A sprung arm carries each drive wheel of a small indoor robot. It needs a hinge pin.

- The arm has two plain plastic bushes, bore 10 mm, their middles 27 mm apart.
- It swings 6° each way inside a steel fork with cheeks 4 mm thick and 42.6 mm apart. One cheek has a 10 mm hole, the other a 6.1 mm hole in line.
- The fork is bent sheet and may come out slightly wide. Fixing the pin must not squeeze it onto the arm.
- Load in a hard stop on a level floor: 176 N across the pin and a tilting moment of 15 Nm, because the wheel sits beside the arm.
- The tyre passes 16 mm from the pin's axis, so both ends must stay within 12 mm of it.
- It is fitted from one side and must come out again for service.
- Damp floors; 4,000 a year.

The two unequal holes suggest a shouldered pin. The shank, 9.92 mm across, runs in the bushes with 0.08 mm play and passes the larger hole. Its shoulder stops against the inside of the other cheek, and an M6 end, 13 mm long, takes a locking nut outside.

The shank is 47.1 mm long, 0.5 mm more than the gap and one cheek together. The head therefore stands clear, and the nut clamps only one cheek against the shoulder. A fork that is a little wide is not pulled together.

The 15 Nm and the 176 N together load one cheek with up to 410 N, which bends the shank with about 4 Nm at the bushes: about 42 MPa.

I turn it from 14 mm hexagon bar in free-cutting steel, so the 5 mm head needs no milling. Its corners reach 8.1 mm from the axis, clear of the tyre. Zinc plating keeps off rust.

CAD program (CadQuery, mm):

```python
"""Pivot pin."""

import math

import cadquery as cq

ARM_W = 40
PIVOT_D = 10
BUSH_T = 1
FORK_T = 4
FORK_IN = ARM_W + 2 * BUSH_T + 0.6
PIN_AF = 14
PIN_HEAD = 5
PIN_PLAY = 0.08
PIN_END_D = 6
PIN_END = 13
PIN_RELIEF = 0.5  # the head stands clear of its cheek, so that only the shoulder seats
PIN_SHANK = FORK_IN + FORK_T + PIN_RELIEF

r, neck, shank = (PIVOT_D - PIN_PLAY) / 2, PIN_END_D / 2, PIN_SHANK

# shank, shoulder and M6 end
pin = (
    cq.Workplane("XZ")
    .polyline([
        (0, 0),
        (r, 0),
        (r, shank - 0.3),
        (r - 0.3, shank),
        (neck, shank),
        (neck, shank + PIN_END - 0.7),
        (neck - 0.7, shank + PIN_END),
        (0, shank + PIN_END),
    ])
    .close()
    .revolve(360, (0, 0), (0, 1))
)
head = cq.Workplane("XY").polygon(6, PIN_AF / math.cos(math.pi / 6)).extrude(-PIN_HEAD)

result = pin.union(head)
```
